- Fixed support behind a robot's swinging bumper; holds its guide screws and touch switches.
- Heights from the chassis plate's top; x from the centre plane; y from the axle, front negative.
- Chassis plate: 5.5 mm holes at y −197, x −90, 0 and 90, reached from below only.
- Guide screws, 5 mm shank, pass at x ±95, height 51.7; their heads seat at y −212. They tilt slightly as the bumper swings.
- Switches, M16 thread: x ±70, height 46.7, bezels seated at y −215.
- A light board ahead has its plug near the middle, and a hand must reach it from behind.
- Room: a motor driver begins at y −186.5; the upper plate is at height 83.6.
- Springs push rearwards with up to 10 N each.
- 1,500 a year.

Heads seat at y −212 and bezels at −215, so one upright sheet about 3 mm thick serves both. I laser cut it from 3.04 mm steel and fold it once into an angle, 212 mm wide and 65.7 mm high. The foot reaches back to y −189, 2.5 mm short of the motor driver.

The fixing screws come from below, so the foot has three pressed-in M5 nuts and nobody has to hold a loose one. The guide screws get 6.2 mm holes, 1.2 mm over their shank, for the tilt.

A notch 80 mm wide and 46 mm deep in the top edge lets fingers reach the light's plug. Strength is no concern: two springs bend the full section at the foot by about 2 × 10 × 52 = 1,040 N mm, roughly 3 MPa.

CAD program (build123d, mm):

```python
"""Bumper carrier.

Origin: centre plane, chassis plate's top, and the upright's rear face, which is y -212 from the axle.
The heights in BUMPER_PINS, BUMPER_SWITCHES and CARRIER_TOP count from the floor, 106.35 below that origin.
"""

import math
from build123d import *

SIDES = (-1, 1)  # left, right
THIN, MEDIUM, THICK = 1.52, 2.28, 3.04
BEND_R = {THIN: 1.6, MEDIUM: 2.5, THICK: 4}
CLINCH = {3: 4.2, 4: 5.4, 5: 6.4}
BAND_BOSS_Z = 312
REAR_SEAT_Y = 208
LEAF_BACK = -208
BUTTON_HOLE = 16.5
BOTTOM_Z, BOTTOM_T, TOP_Z, TOP_T = 100, 6.35, 190, 4.76
BOTTOM_FACE, TOP_FACE = BOTTOM_Z + BOTTOM_T, TOP_Z + TOP_T
ANGLE_LEG = 24
WHEEL_D = 165
AXLE_Z = WHEEL_D / 2
DROOP = 15
CARRIER_LOW = 16
BUFFER_H = 6
SEAT_Z = AXLE_Z - CARRIER_LOW - DROOP - BUFFER_H
SEAT_GAP = 124
SEAT_L = 198
BUMPER_PIVOT_Z = 220
LEVER_END = 8
LEVER_LEGS = (22, 26)
BUMPER_PINS = [(s * 95, 158) for s in SIDES]
BUMPER_BOSS_Y, SHOULDER_L, SHOULDER_D = -232, 20, 5
CARRIER_Y, CARRIER_TOP, CARRIER_SPAN = BUMPER_BOSS_Y + SHOULDER_L, 172, 212
CARRIER_SCREWS = [(x, -197) for x in (-90, 0, 90)]
BUMPER_SWITCHES = [(s * 70, 153) for s in SIDES]
LIGHT_WAY = (80, 46)
LIDAR_Z = 236
LIDAR_D = 64
BATTERY = (150, 180, 80)
BATTERY_Z = 109
KEEP = (80, 54)
TRAY_W = 280
TRAY_H = 15
SENSOR_BRACKET_TOP = 362
DECK_FRONT, DECK_HALF = -205, [(175, -210), (175, -195), (188, -180), (188, 150), (184, 177), (135, 197), (135, 217)]
LIP_H = 22
FLANGE_H = 28
UPRIGHT = 20
PIVOT_Y = -173
ARM_OFF = 70
ARM_W = 20
ARM_CRANK = 39
ARM_SCREW_XS = (53, 68)
SHAFT_FLAT = 3
BUSH_FLANGE_T = 1
TAB_OFF = ARM_OFF + ARM_W / 2 + 0.35 + BUSH_FLANGE_T
KEEPER_LEGS = (28, 42)


def level(z):
    """The plane at height z: (x, y), facing up."""
    return Plane.XY.offset(z)


def across(y):
    """The upright plane at y: (x, z), facing the front."""
    return Plane.XZ.offset(-y)


def rounded(plane, w, h, r=0, at=((0, 0),)):
    with BuildSketch(plane) as sketch:
        with Locations(*at):
            RectangleRounded(w, h, r) if r else Rectangle(w, h)
    return sketch.sketch


def discs(plane, d, at=((0, 0),)):
    with BuildSketch(plane) as sketch:
        with Locations(*at):
            Circle(d / 2)
    return sketch.sketch


def outline(plane, corners, r=0):
    """A polygon through the corners, facing as its plane does."""
    area = sum(a[0] * b[1] - a[1] * b[0] for a, b in zip(corners, [*corners[1:], corners[0]]))
    with BuildSketch(plane) as sketch:
        Polygon(*(corners if area > 0 else corners[::-1]), align=None)
        if r:
            fillet(sketch.vertices(), r)
    return sketch.sketch


def hat(inside, high, span, t):
    """The middle line of a hat section that stands on its flanges."""
    leg, foot = (inside + t) / 2, math.copysign(t / 2, high)
    return [(-span / 2, foot), (-leg, foot), (-leg, high - foot), (leg, high - foot), (leg, foot), (span / 2, foot)]


def ell(foot, leg, t):
    """The middle line of an angle whose outer corner is the origin."""
    return [(foot, t / 2), (t / 2, t / 2), (t / 2, leg)]


FOLDS = {
    "seat": (Plane.YZ, THICK, hat(SEAT_GAP, SEAT_Z - THICK - BOTTOM_Z, SEAT_L, THICK)),
    "battery box": (Plane.XZ, THIN, hat(BATTERY[0] + 2, BATTERY_Z - THIN - TOP_Z, BATTERY[0] + 48, THIN)),
    "lidar mount": (Plane.XZ, THIN, hat(LIDAR_D + 10, LIDAR_Z - TOP_FACE, LIDAR_D + 58, THIN)),
    "tray": (Plane.XZ, THIN, hat(TRAY_W, TRAY_H, TRAY_W + 42, THIN)),
    "bumper carrier": (Plane.YZ, THICK, [(23, THICK / 2), (-THICK / 2, THICK / 2), (-THICK / 2, CARRIER_TOP - BOTTOM_FACE)]),
    "sensor bracket": (Plane.YZ, THIN, [(36, THIN / 2), (THIN / 2, THIN / 2), (THIN / 2, SENSOR_BRACKET_TOP - BAND_BOSS_Z)]),
    "angle": (Plane.XZ, THICK, ell(ANGLE_LEG, ANGLE_LEG, THICK)),
    "battery stop": (Plane.XZ, THICK, ell(ANGLE_LEG, KEEP[1], THICK)),
    "bumper hinge": (Plane.XZ, THICK, ell(ANGLE_LEG, BUMPER_PIVOT_Z + LEVER_END - TOP_FACE, THICK)),
    "bumper arm": (Plane.XY, MEDIUM, ell(*LEVER_LEGS, MEDIUM)),
    "keeper": (Plane.XY, THIN, ell(*KEEPER_LEGS, THIN)),
    "bottom deck": (Plane.YZ, THICK, [(DECK_FRONT + THICK / 2, THICK - LIP_H), (DECK_FRONT + THICK / 2, THICK / 2), (REAR_SEAT_Y - THICK / 2, THICK / 2), (REAR_SEAT_Y - THICK / 2, THICK + FLANGE_H)]),
    "shelf": (Plane.YZ, THICK, [(DECK_FRONT, THICK / 2), (REAR_SEAT_Y - THICK / 2, THICK / 2), (REAR_SEAT_Y - THICK / 2, THICK + FLANGE_H)]),
    "top deck": (Plane.YZ, THICK, [(DECK_FRONT + THICK / 2, LIP_H), (DECK_FRONT + THICK / 2, THICK / 2), (DECK_HALF[-1][1], THICK / 2)]),
    "door bracket": (Plane.XZ, MEDIUM, [(x, s * (TAB_OFF + MEDIUM / 2)) for s in SIDES for x in (-9, (UPRIGHT + MEDIUM) / 2)[::-s]]),
    "hinge arm": (Plane.XY, THICK, [(5, SHAFT_FLAT + THICK / 2), (-ARM_CRANK, SHAFT_FLAT + THICK / 2), (-ARM_CRANK, LEAF_BACK - PIVOT_Y + THICK / 2), (-ARM_SCREW_XS[1] - 6, LEAF_BACK - PIVOT_Y + THICK / 2)]),
}


def folded(name, width):
    """A strip of that width with square bends, half to each side of its section's plane."""
    plane, t, line = FOLDS[name]
    points = [Vector(p) for p in line]
    ways = [(b - a).normalized() for a, b in zip(points, points[1:])]
    lefts = [Vector(-w.Y, w.X) * t / 2 for w in ways]
    shifts = [lefts[0], *(a + b for a, b in zip(lefts, lefts[1:])), lefts[-1]]
    corners = [p + s for p, s in zip(points, shifts)] + [p - s for p, s in zip(points, shifts)][::-1]
    with BuildSketch(plane) as section:
        add(outline(Plane.XY, [(c.X, c.Y) for c in corners]))
        for p, before, after in zip(points[1:], ways, ways[1:]):
            inward = (after - before) * t / 2
            fillet(section.vertices().sort_by_distance(p + inward)[0], BEND_R[t])
            fillet(section.vertices().sort_by_distance(p - inward)[0], BEND_R[t] + t)
    with BuildPart() as strip:
        extrude(section.sketch, width / 2, both=True)
    return strip.part


def shifted(points, x=0, y=0):
    return [(u + x, v + y) for u, v in points]


def pierced(plane, *patterns):
    """Round holes in a plate: (diameter, centres) for each size."""
    with BuildSketch(plane) as sketch:
        for d, centres in patterns:
            with Locations(*centres):
                Circle(d / 2)
    return sketch.sketch


with BuildPart() as carrier:
    add(folded("bumper carrier", CARRIER_SPAN))
    extrude(discs(level(0), CLINCH[5], shifted(CARRIER_SCREWS, y=-CARRIER_Y)), THICK, mode=Mode.SUBTRACT)
    extrude(rounded(across(0), LIGHT_WAY[0], 2 * LIGHT_WAY[1], 8, [(0, CARRIER_TOP - BOTTOM_FACE)]), THICK, mode=Mode.SUBTRACT)  # fingers reach the light board's plug
    patterns = ((SHOULDER_D + 1.2, BUMPER_PINS), (BUTTON_HOLE, BUMPER_SWITCHES))
    extrude(pierced(across(0), *((d, shifted(at, y=-BOTTOM_FACE)) for d, at in patterns)), THICK, mode=Mode.SUBTRACT)

result = carrier.part
```
